Design the last link of a robot finger, 400 a year. Its datum is the last axle, with x toward the tip and z toward the gripping side.

It swings 74.5° on the neighbouring link's head, which is 9.4 mm wide, holds two small bearings for an M2 axle, and sits in a finger about 17 mm wide. A coupling rod, 3.4 mm thick with a 5.6 mm round eye, ends on an M2 pin at (−4.8, −4.8) and drives the swing; allow 76 N. The link must stop at both ends of its travel, on two faces under the head: a flat at z = −2 on the wrist side, and a radial face 39.5° below the x axis on the tip side. Between them the head is cut back to a boss of 4 mm radius. A 0.8 mm cord arrives at x = 8.1, y = 3.7, z = 3.3, ends here and pulls 45 N.

A soft pad, 2 mm proud, covers the gripping side at z = 6.9 and curls over the end; it has a plug 1.8 mm wide at y = −1.2, and a dovetail keel at y = −1.9 that holds the curl to the nose, 3 mm wide behind a 1.5 mm neck. With the pad on, the finger may reach 27 mm past the axle. The tip takes 5 N from an object.

The tip straddles a 9.4 mm head, so it is a fork 10 mm wide inside, with small cones that meet the bearings' inner rings. The 17 mm finger just takes M2 × 16 screws, whose heads and nuts sink into the cheeks. It is printed in PETG lying on its back, so the layers run along the link. The axle and pin holes are drilled to 2.05 mm through both cheeks.

Held only by the cheeks, the rod's pin would span 10 mm. Two lugs inside the fork support it, 3.8 mm apart round the 3.4 mm rod. The same lugs meet the neighbour's head and stop the swing at both ends.

The cord runs into a 1.8 mm bore that steps to 3.4 mm for its knot. The step carries 45 N on 6.5 mm², or 6.9 MPa. The bore keeps to one side, clear of the pad's plug.

The nose ends 22.4 mm from the axle, which leaves room for the pad.

The model, in FreeCAD:

```python
"""Fingertip, in the axes of the whole finger: the origin is the finger's first axle, and x runs toward the wrist.
The last axle, the brief's datum, lies at x = -65, z = 1.8; x and y point opposite to the brief's."""

import math
import FreeCAD as App
import Part
from FreeCAD import Vector

SCREW_HEAD = 4.48
SINK_D = 4.6
NUT_AF, NUT_H = 4, 1.6  # ISO 4032 M2
NUT_FROM_TIP = NUT_H + 0.3  # every screw passes through its nut
PIVOT_HOLE = 2.05  # holes of the axles and rod pins, and the rods' eyes: drilled in line after printing
INNER_RING_D = 3
GRIP, SOFT_GRIP = 0.04, 0.2  # interference of the nuts; of the pads' plugs
CHANNEL_D = 1.8
KNOT_D = 3.4
FULLNESS = 4.5  # of the section: 2 is an ellipse
GAP = 0.3
EDGE = 0.7
FORK_CORNER, CHEEK_CORNER = 1.6, 4
NUT_TURN = -12
CORD_Y = -3.7  # the cord runs beside the rods
CORD_DEPTH = 2.7  # roof of its tunnel under a pad
LIP_R, LIP_ANGLE = 5, 48  # the lips on which it slides: six diameters in radius, 11 MPa under 45 N, and steeper at their ends than the cord of a curled joint
EYE_R = 2.8
ROD_SLOT = 3.8
BOSS_R, LUG_TOP, LUG_LEAD, LUG_SLANT = 4, 2.8, 21, 15  # a lug's top, above the pin; the angles from the pin to its front and to its inner face
KNUCKLE_TOP = 8.7


class END:
    at = Vector(-65, 0, 1.8)
    top = 6.9
    half = 4.7
    cheek = 10
    floor = 8.1
    screw = 16
    seat = 7.9
    rod_in = (4.8, -4.8)
    web = -7.7
    stop = 4


FINGER_ROWS = [(38, 10.4, -10), (24, 10.4, -10), (10, 10.4, -10), (-4, 10.4, -10), (-18, 10.4, -10),
               (-32, 10.1, -9.9), (-46, 9.6, -9.5), (-60, 8.7, -8.7), (-74, 8, -7.3), (-88, 6.8, -2.2)]


class FINGER_NOSE:
    top = END.top
    start = -15.4
    half = 5.4
    tuck = 12
    rear = -9.2
    pad_half = 6.2
    rear_half = 4.2
    wall = -END.floor


NOSE, PAD_DROP = [(0, 0), (-4, -2.4), (-7, -9.5)], 9.2  # how the palm side falls, and how far the pad follows it
PAD_CROWN = 24
TIP_PAD_SINK = 0.2
RAIL_W = 1.8
RAIL_DEPTH = 3.4
TIP_PLUG_Y = 1.2
KEEL_Y, KEEL = 1.9, [(-8, 0.75), (-4.8, 0.75), (-3.4, 1.5), (-2.6, 1.5)]  # a dovetail holds the curl of a tip's pad to the nose, down to its end: x from where the nose begins, half width
TAB_L = 0.8
DRAFT = 1  # degrees, of the pad's plug; the keel has half of it
PLUG_BARB, BARB_RAMP, BARB_TO_TIP = 0.2, 0.6, 0.9  # a ridge round each socket bites into its plug


def polar(r, angle):
    return r * math.cos(math.radians(angle)), r * math.sin(math.radians(angle))


def side_line(*corners):
    """A polyline through the corners (x, z) of a side view."""
    return Part.makePolygon([Vector(x, 0, z) for x, z in corners])


def side_arc(*points):
    """An arc through three points (x, z) of a side view."""
    return Part.Arc(*[Vector(x, 0, z) for x, z in points]).toShape()


def across(wire, y0, y1):
    """A side view (x, z), extruded from y0 to y1."""
    return Part.Face(wire).translated(Vector(0, y0, 0)).extrude(Vector(0, y1 - y0, 0))


def turned(profile):
    """A body of revolution about z from its (radius, z) corners."""
    return Part.Face(side_line(*profile, profile[0])).revolve(Vector(0, 0, 0), Vector(0, 0, 1), 360)


def placed(shape, position, rotation):
    return shape.transformed(App.Placement(position, rotation).toMatrix())


def rounded_rectangle(x, length, width, r, z):
    """Centred on (x, 0, z)."""
    a, b = length / 2 - r, width / 2 - r
    arcs = [Part.makeCircle(r, Vector(x + cx, cy, z), Vector(0, 0, 1), angle, angle + 90)
            for cx, cy, angle in [(a, b, 0), (-a, b, 90), (-a, -b, 180), (a, -b, 270)]]
    lines = [Part.makeLine(Vector(x + a, b + r, z), Vector(x - a, b + r, z)),
             Part.makeLine(Vector(x - a - r, b, z), Vector(x - a - r, -b, z)),
             Part.makeLine(Vector(x - a, -b - r, z), Vector(x + a, -b - r, z)),
             Part.makeLine(Vector(x + a + r, -b, z), Vector(x + a + r, b, z))]
    return Part.Wire([edge for pair in zip(arcs, lines) for edge in pair])


def slot(length, width, z):
    r = width / 2
    a = length / 2 - r
    return Part.Wire([
        Part.makeCircle(r, Vector(a, 0, z), Vector(0, 0, 1), -90, 90),
        Part.makeLine(Vector(a, r, z), Vector(-a, r, z)),
        Part.makeCircle(r, Vector(-a, 0, z), Vector(0, 0, 1), 90, 270),
        Part.makeLine(Vector(-a, -r, z), Vector(a, -r, z)),
    ])


TO_NEAR = App.Rotation(Vector(1, 0, 0), 90)
TO_FAR = App.Rotation(Vector(1, 0, 0), -90)


def countersink(depth, above=6):
    """For a screw whose head lies in z = 0."""
    r = PIVOT_HOLE / 2
    return turned([(0, -depth), (r, -depth), (r, r - SCREW_HEAD / 2), (SINK_D / 2, (SINK_D - SCREW_HEAD) / 2), (SINK_D / 2, above), (0, above)])


def nut_pocket(depth=6):
    r = (NUT_AF - GRIP) / 2 / math.cos(math.radians(30))
    corners = [polar(r, 60 * k + NUT_TURN) for k in range(6)]
    hexagon = Part.makePolygon([Vector(x, y, 0) for x, y in corners + corners[:1]])
    return Part.Face(hexagon).extrude(Vector(0, 0, depth))


def ring_cone(height):
    """Stands on z = 0 and bears on an inner ring."""
    return turned([(0.5, -0.2), (2.2, -0.2), (2.2, 0), (INNER_RING_D / 2, height), (0.5, height)])


def section(x, half, back, top):
    middle, high = (top + back) / 2, (top - back) / 2
    points = []
    for k in range(32):
        c, s = polar(1, k * 360 / 32 - 90)
        r = (abs(c) ** FULLNESS + abs(s) ** FULLNESS) ** (-1 / FULLNESS)
        points.append(Vector(x, half * r * c, middle + high * r * s))
    curve = Part.BSplineCurve()
    curve.interpolate(Points=points, PeriodicFlag=True, Parameters=[float(k) for k in range(33)])
    return Part.Wire([curve.toShape()])


def finger_skin():
    return Part.makeLoft([section(*row, KNUCKLE_TOP) for row in FINGER_ROWS], True, False, False, 8)


def lug(j):
    """Side view of a fork's lugs. Their flat inner face passes the head's boss as the link is put on"""
    pin_angle = math.degrees(math.atan2(j.rod_in[1], j.rod_in[0]))
    front, inner, top = pin_angle - LUG_LEAD, pin_angle - LUG_SLANT, j.rod_in[1] + LUG_TOP
    reach, (nx, nz) = BOSS_R + 0.25, polar(1, inner)
    corners = [polar(reach / math.cos(math.radians(front - inner)), front), polar(j.web / math.sin(math.radians(front)), front),
               (0, -14), (14, -14), (14, top), ((reach - nz * top) / nx, top)]
    return side_line(*corners, corners[0])


def round_fork(j):
    """What is cut away behind and between the cheeks."""
    inside = j.half + GAP

    # behind the cheeks, whose upper corner is rounded
    roof = j.top + 0.05
    z = roof - CHEEK_CORNER
    x = math.sqrt((j.cheek - CHEEK_CORNER) ** 2 - z ** 2)
    high, low = math.degrees(math.atan2(z, x)), -math.degrees(math.acos(j.stop / j.cheek))
    dx, dz = polar(CHEEK_CORNER, (90 + high) / 2)
    behind = Part.Wire([
        side_arc((x, roof), (x + dx, z + dz), polar(j.cheek, high)),
        side_arc(polar(j.cheek, high), polar(j.cheek, (high + low) / 2), polar(j.cheek, low)),
        *side_line(polar(j.cheek, low), (j.stop, -18), (140, -18), (140, 18), (0, 18), (0, roof), (x, roof)).Edges,
    ])

    # room between them
    end = 180 + math.degrees(math.asin(-j.web / j.floor))
    room = Part.Wire([
        side_arc((-j.floor, 0), polar(j.floor, (180 + end) / 2), polar(j.floor, end)),
        *side_line(polar(j.floor, end), (j.stop, j.web), (j.stop, -20), (20, -20), (20, 20), (-j.floor, 20), (-j.floor, 0)).Edges,
    ])
    middle = 20 - j.floor
    waste = Part.Face(rounded_rectangle(middle, 40, 2 * inside, FORK_CORNER, -15)).extrude(Vector(0, 0, 30))
    waste = waste.common(across(room, -10, 10))

    # chamfer round the trough
    bottom, height = j.top - EDGE, 2.5
    grow = height * math.tan(math.radians(40))
    length, width, r = 39.8, 2 * inside - 0.2, FORK_CORNER - 0.1
    waste = waste.fuse(Part.makeLoft([
        rounded_rectangle(middle, length, width, r, bottom),
        rounded_rectangle(middle, length + 2 * grow, width + 2 * grow, r + grow, bottom + height),
    ], True, True)).removeSplitter()

    for y, rotation in [(-inside, TO_FAR), (inside, TO_NEAR)]:
        waste = waste.cut(placed(ring_cone(GAP - 0.05), Vector(0, y, 0), rotation))
    for y0, y1 in [(-10, -ROD_SLOT / 2), (ROD_SLOT / 2, 10)]:
        waste = waste.cut(across(lug(j), y0, y1))
    return waste.fuse(across(behind, -20, 20)).removeSplitter()


def fork_bores(j):
    """Seats of the heads in the near cheek, nut pockets in the far one, and a cradle for the rod's eye."""
    cuts = []
    # the axle, and the pin of the rod that ends here
    for x, z in [(0, 0), j.rod_in]:
        cuts.append(placed(countersink(j.screw + 1), Vector(x, -j.seat, z), TO_NEAR))
        cuts.append(placed(nut_pocket(), Vector(x, j.screw - j.seat - NUT_FROM_TIP, z), TO_FAR))
    x, z = j.rod_in
    cuts.append(Part.makeCylinder(EYE_R + 0.25, ROD_SLOT, Vector(x, -ROD_SLOT / 2, z), Vector(0, 1, 0)))
    return cuts


def lip(edge, z, slope):
    """Side view of what is cut from a roof that ends at (edge, z), facing out along x and rising by slope: an arc that turns up to LIP_ANGLE"""
    sx, sz = polar(LIP_R, slope - 90)
    mx, mz = polar(LIP_R, (slope + LIP_ANGLE) / 2 - 90)
    ex, ez = polar(LIP_R, LIP_ANGLE - 90)
    length = ex - sx
    x0, z0 = edge - length, z - length * math.tan(math.radians(slope))
    start, middle, end = (x0, z0), (x0 + mx - sx, z0 + mz - sz), (edge, z0 + ez - sz)
    return Part.Wire([
        side_arc(start, middle, end),
        *side_line(end, (edge + 0.5, end[1] + 0.5), (edge + 0.5, z - GAP), (edge, z - CHANNEL_D / 2), (x0, z0 - CHANNEL_D / 2), start).Edges,
    ])


def plug_socket(length, width, depth):
    """Hangs from z = 0. It is a little narrower and deeper than its plug, and barbed."""
    length, width = length - SOFT_GRIP, width - SOFT_GRIP
    barb = BARB_TO_TIP - depth
    upper = Part.Face(slot(length, width, 0)).extrude(Vector(0, 0, barb + BARB_RAMP))
    ramp = Part.makeLoft([slot(length, width, barb + BARB_RAMP), slot(length - 2 * PLUG_BARB, width - 2 * PLUG_BARB, barb)], True, True)
    lower = Part.Face(slot(length, width, barb)).extrude(Vector(0, 0, -depth - GAP - barb))
    return upper.fuse(ramp).fuse(lower).removeSplitter()


def nose_profile(tip, out=0.0, cutter=False):
    """Side view of a tip about its axle, out beyond its surface. As a cutter it runs out steeply above the tip and tucks in below."""
    (x0, z0), (x1, z1), (x2, z2) = [(tip.start + dx, tip.top + dz) for dx, dz in NOSE]
    rise, tuck = (0.5, tip.tuck) if cutter else (0, -2)
    first, last = (x0 + rise, z0 + out + rise), (x2 - out, z2)
    curve = Part.BSplineCurve()
    curve.interpolate(Points=[Vector(x, 0, z) for x, z in [first, (x1 - 0.8 * out, z1 + 0.6 * out), last]],
                      InitialTangent=Vector(-1, 0, -0.6 * rise), FinalTangent=Vector(-0.1, 0, -1))
    return Part.Wire([
        curve.toShape(),
        *side_line(last, (x2 - out + tuck, z2 - 20), (20, z2 - 20), (20, z0 + out + 20 * rise), first).Edges,
    ])


def nose(tip):
    """The end of a tip, with a facet at each side of the pad."""
    side = nose_profile(tip, cutter=True)
    return Part.makeLoft([side.translated(Vector(shift, y, 0)) for y, shift in [(-tip.half - 6, 9), (-tip.half, 0), (tip.half, 0), (tip.half + 6, 9)]], True, True)


def crowned_nose(tip, out, reach=15):
    side, fall = nose_profile(tip, out), reach ** 2 / (2 * PAD_CROWN)
    return Part.makeLoft([side.translated(Vector(fall / 2, -reach, -fall)), side, side.translated(Vector(fall / 2, reach, -fall))], True, False, False, 8)


def tip_plug_socket(tip):
    socket = plug_socket(tip.rear - tip.start - 1, RAIL_W, RAIL_DEPTH + 1)
    return socket.translated(Vector((tip.start + tip.rear) / 2 - 1, TIP_PLUG_Y, tip.top + 0.2))


def tip_pad_seat(tip):
    rear, pad_half, rear_half = tip.rear + TAB_L + 0.1, tip.pad_half + 3, tip.rear_half + 3
    z = tip.top - PAD_DROP - 0.1
    corners = [(-50, rear_half), (tip.start, pad_half), (rear - 3, pad_half), (rear, rear_half)]
    points = [Vector(x, -y, z) for x, y in corners] + [Vector(x, y, z) for x, y in corners[::-1]]
    seat = Part.Face(Part.makePolygon(points + points[:1])).extrude(Vector(0, 0, 20))
    rear_corners = [e for e in seat.Edges if abs(e.CenterOfMass.x - rear) < 0.01 and abs(e.CenterOfMass.y) > 1]
    return seat.makeFillet(2, rear_corners).cut(crowned_nose(tip, -TIP_PAD_SINK))


def tip_keel_socket(tip):
    """The keel slides down into it as the pad is plugged in"""
    grip, end = SOFT_GRIP / 2, tip.top - PAD_DROP - GAP
    (x0, h0), (x1, h1), (x2, h2), (x3, h3) = [(tip.start + x - grip, half - grip) for x, half in KEEL]
    slant = math.tan(math.atan2(h2 - h1, x2 - x1) / 2)
    wires = []
    for z in (tip.top, end):
        d = (tip.top - z) * math.tan(math.radians(DRAFT / 2))
        side = [(x0 + d, h0 - d), (x1 + d * slant, h1 - d), (x2 + d * slant, h2 - d), (x3 - d, h3 - d)]
        points = [Vector(x, KEEL_Y - y, z) for x, y in side] + [Vector(x, KEEL_Y + y, z) for x, y in side[::-1]]
        wires.append(Part.makePolygon(points + points[:1]))
    return Part.makeLoft(wires, True, True)


def tip_cord(tip):
    """From the mouth of a tip's bore to the knot."""
    return Vector(tip.wall, CORD_Y, tip.top - CORD_DEPTH - CHANNEL_D / 2), Vector(tip.start + 0.5, CORD_Y + 0.6, tip.top - 4.8)


def tip_features(tip):
    """Seat and sockets of the pad, and the stepped bore in which the cord's knot lies, with a lip at its mouth"""
    mouth, knot = tip_cord(tip)
    r, deep = CHANNEL_D / 2, (knot - mouth).Length
    along = (knot - mouth) * (1 / deep)
    bore = Part.makeCylinder(r, deep + 0.6, mouth - along * 0.6, along).fuse(Part.makeCylinder(KNOT_D / 2, 9, knot, along))
    slope = math.degrees(math.asin((mouth.z - knot.z) / deep))
    return [tip_pad_seat(tip), tip_plug_socket(tip), tip_keel_socket(tip), bore,
            across(lip(mouth.x, mouth.z + r + 0.05, slope), CORD_Y - r + 0.1, CORD_Y + r + 0.1)]


tip = nose(FINGER_NOSE).translated(END.at)
for cut in [round_fork(END), *fork_bores(END), *tip_features(FINGER_NOSE)]:
    tip = tip.cut(cut.translated(END.at))

result = finger_skin().common(tip.removeSplitter())
Part.show(result)
```
